- Drives the gear that turns a palletizing robot's gripper.
- The mating gear has 60 teeth, module 1.5, 20° pressure angle. Its axis is 67.5 mm away.
- Datum: the collar on the gearbox's output shaft, against which this part rests. The mating teeth lie 18 to 33 mm from it.
- Shaft: 16 mm diameter, ending 30 mm from the collar, with a 5 mm key.
- The shaft hangs downward, so the part must not slide off.
- Peak torque 25 N m, speed up to 60 rpm, reversing with every carton; greased, in a closed case.
- The case floor is 41 mm from the datum.
- 20 a year.

Centre distance and module leave one tooth count: 2 x 67.5 / 1.5 - 60 = 30 teeth, a 2:1 reduction.

At 25 N m the tooth force is 25 / 0.0225 = 1110 N. Over 15 mm of contact this bends the teeth with about 1110 / (15 x 1.5 x 0.36) = 137 MPa, which C45 bears without hardening. The blank is turned, the keyway broached and the teeth hobbed.

The toothed rim is 17 mm wide and spans 16 to 33 mm from the collar, so the mating teeth stay covered even if the pinion sits 2 mm too far down the shaft. Between rim and collar runs a 30 mm hub, which gives the key its length. The whole part is 33 mm long and stays 8 mm off the case floor.

An M5 set screw in the hub, 11 mm from the collar and opposite the keyway, keeps the pinion from sliding down the shaft. The teeth are cut slightly thin for backlash.

The keyway is 5 P9, 4.958 to 4.988 mm, a tight fit on the key, because the torque reverses. The model has it at 4.97 mm, which leaves a 5 h9 key no play. At the free fit D10, say 5.06 mm, the key would have 0.06 to 0.09 mm of play and hammer at every reversal.

The model, in CadQuery:

```python
"""Wrist pinion, drawn upside down: z = 0 rests on the collar, and +z runs down the hanging shaft."""

from math import acos, cos, pi, radians, sin, tan
import cadquery as cq

KEY = {14: (5, 2.3), 16: (5, 2.3), 19: (6, 2.8), 20: (6, 2.8), 22: (6, 2.8), 32: (10, 3.3)}  # DIN 6885: width, depth in the hub
KEY_P9 = -0.03  # on the broached keyway's width: a tight fit, as the torque reverses
LEAD_IN = 0.5

module, teeth, face, length, hub, bore, backlash = 1.5, 30, 17, 33, 30, 16, 0.12
wrist_set_z = 11
set_screw = 5


def tooth_outline(plane, module, teeth, backlash, addendum=1, dedendum=1.25):
    """Involute teeth of 20 degrees, the first on +x."""
    pitch_r = module * teeth / 2
    base_r, tip_r, root_r = pitch_r * cos(radians(20)), pitch_r + addendum * module, pitch_r - dedendum * module

    def involute(r):
        a = acos(min(base_r / r, 1))
        return tan(a) - a

    def half(r):
        return (pi * module / 2 - backlash) / (2 * pitch_r) + involute(pitch_r) - involute(r)

    gap = 2 * root_r * (pi / teeth - half(root_r))
    rounding = [(root_r, 0.35 * gap), (root_r + 0.14 * gap, 0.1 * gap)]  # at the root, as the hob leaves it
    stations = rounding + [(tip_r - (tip_r - root_r - 0.42 * gap) * k / 6, 0) for k in range(6, -1, -1)]

    def flank(k, side):
        points = []
        for r, wider in stations:
            a = 2 * pi * k / teeth + side * (half(r) + wider / r)
            points.append((r * cos(a), r * sin(a)))
        return points

    outline = plane
    for k in range(teeth):
        rise, fall = flank(k, -1), flank(k, 1)[::-1]
        if k:
            outline = outline.lineTo(*rise[0])
        outline = outline.spline(rise).lineTo(*fall[0]).spline(fall)
    return outline.close()


# Hub from z = 0, rim at the far end.
rim = tooth_outline(cq.Workplane("XY").workplane(offset=length - face), module, teeth, backlash).extrude(face)
pinion = (
    cq.Workplane("XY")
    .circle(hub / 2)
    .extrude(length - face)
    .faces("<Z")
    .edges()
    .chamfer(LEAD_IN)
    .union(rim)
    .cut(cq.Workplane("XY").circle(bore / 2).extrude(length))
    .edges("%CIRCLE")
    .edges(cq.selectors.RadiusNthSelector(0))
    .chamfer(LEAD_IN)
)

key_w, key_depth = KEY[bore]
keyway = cq.Workplane("XY").box(bore / 2 + key_depth, key_w + KEY_P9, length, centered=(False, True, False))
set_hole = cq.Workplane("YZ").center(0, wrist_set_z).circle(set_screw / 2).extrude(-hub)

result = pinion.cut(keyway).cut(set_hole)
```
